- Supports the lower end of an upright pin in the lock of a boom's folding wing.
- Datum: the top of the steel deck below, on the pin's axis.
- The pin is 24.9 mm in diameter. It comes from above and ends 34 mm over the deck, with a 1.5 mm chamfer.
- A link's boss turns on the pin. The flange of its lower bush, 35 mm across, runs just above z = 41 and needs a flat face there.
- A box-tube post stands beside the pin, its face 36.5 mm from the axis.
- Load: about 18 kN sideways, half of the link's force when the wing is held half way and its cylinder is at full pressure.
- Outdoors; 300 a year.

The pin needs a socket and the link needs a thrust face, both 41 mm above the deck. A short turned bush gives the two at once.

It is S355 bar, 38 mm in diameter and 41 mm long, welded to the deck. The diameter backs the whole 35 mm flange, and 17.5 mm remains to the post for welding. The 25.3 mm bore goes right through, and its 0.4 mm of clearance lets the pin drop in after painting. The pin enters by 7 mm, of which 5.5 mm bears: 18,000 N / (24.9 × 5.5 mm²) = 131 MPa. The wall is 6.35 mm.

The deck closes the bore from below, and without an outlet, rain that runs down past the pin would stay in the 34 mm under it, where it could rust the pin fast or freeze. So a notch 8 mm wide and 8 mm high is milled through the wall at the foot, level with the deck, and the weld stops on each side of it. It faces the wing's tip, which is downhill when the boom is folded. The notch takes 8 mm of the weld's 119 mm and leaves the foot a section modulus of 3,430 mm³. The pin bears 38.25 mm above the deck on average: 18,000 N × 38.25 mm / 3,430 mm³ = 201 MPa, under the 345 MPa at which S355 bar this thick yields.

The part in CadQuery (millimetres):

```python
"""Lock seat. The origin is on the pin's axis at mid-height, 20.5 mm above the deck; z points up."""

import cadquery as cq

INNER_LOW = -167
INNER_TOP = 438
HINGE_PIN = 25
HINGE_BOSS = 38
HINGE_GAP = 52
KNUCKLE_L = 64
KNUCKLE_GAP = 68
HINGE_Z, END_Z = (INNER_LOW + KNUCKLE_GAP / 2, INNER_TOP - KNUCKLE_GAP / 2), (INNER_LOW + INNER_TOP) / 2
MIDDLE_H = HINGE_Z[1] - HINGE_Z[0] + KNUCKLE_L  # height of the wing's end; the deck lies level with its top
LINK_Z = 503
DECK_Z = END_Z + MIDDLE_H / 2
SEAT_H = LINK_Z - HINGE_GAP / 2 - DECK_Z
DRAIN = 8  # width and height of the notch that lets rain out at the foot; keep the weld out of it

result = (
    cq.Workplane("XY")
    .circle(HINGE_BOSS / 2)
    .circle((HINGE_PIN + 0.3) / 2)
    .extrude(SEAT_H / 2, both=True)
    .cut(cq.Workplane("XY", origin=(-HINGE_BOSS / 2, 0, -SEAT_H / 2)).box(HINGE_BOSS, DRAIN, 2 * DRAIN))  # toward the wing's tip
)
```
